- Keeps two wheels apart on a fixed axle at the tail of a chip conveyor, and shields the axle between them from chips.
- The axle is 19.92 mm in diameter. It is pushed in last, through wheels and spacer that already hang in place.
- Each wheel turns on a bronze bush, 20 mm bore and 26 mm outside, with 0.5 mm chamfers. The bushes' inner ends are 164.8 mm apart when the wheels stand in line with their chains.
- The bush ends are flush with steel hubs of 40 mm diameter, which must not rub on this part. Each hub has a 1 mm chamfer round its bush, so that its end face starts at 28 mm diameter.
- About 0.4 mm of endwise play is wanted.
- The belt passes round it, 28 mm or more from the axle's centre.
- It only takes the wheels' light side thrust. It stands in dirty coolant.
- Make 300 a year.

A plain tube does both jobs: its ends locate the wheels, and its wall covers the axle. It is sawn from precision tube in S235, so only its length has to be made. It is zinc plated, since it stands in coolant.

The length is 164.4 mm, which leaves 0.4 mm between the bushes.

The outside is 26 mm, equal to the bushes, so the ends touch bronze and stay off the steel hubs. Even where the tube hangs 0.5 mm low on the axle, the hubs' chamfers leave it about 0.4 mm clear of their faces. With a 2.5 mm wall the bore is 21 mm and slides over the axle with 0.5 mm of clearance all round. That lets the axle find its way through while the tube hangs loose.

The wall also matters at the ends. Between its chamfers a bush offers a flat from 21 to 25 mm in diameter, and this tube, when centred, covers all of it. A 1 mm wall would bear on the outer 0.5 mm only.

The part in build123d (millimetres):

```python
"""Tail spacer. Keeps both wheels apart, and chips off the axle."""

from build123d import *

CHAIN_Y = 108.8
TOOTH_W = 7.2
TAIL_BUSH_L = 30
SPACER_D, SPACER_T, SPACER_PLAY = 26, 2.5, 0.4
LOW = (Align.CENTER, Align.CENTER, Align.MIN)
WHEEL_FACE = CHAIN_Y + TOOTH_W / 2  # the outer face of a tail wheel, from the middle between the two
SPACER_L = 2 * (WHEEL_FACE - TAIL_BUSH_L) - SPACER_PLAY
outside = SPACER_D
bore = SPACER_D - 2 * SPACER_T
length = SPACER_L

with BuildPart() as piece:
    Cylinder(outside / 2, length, align=LOW)
    Hole(bore / 2)

result = piece.part
```
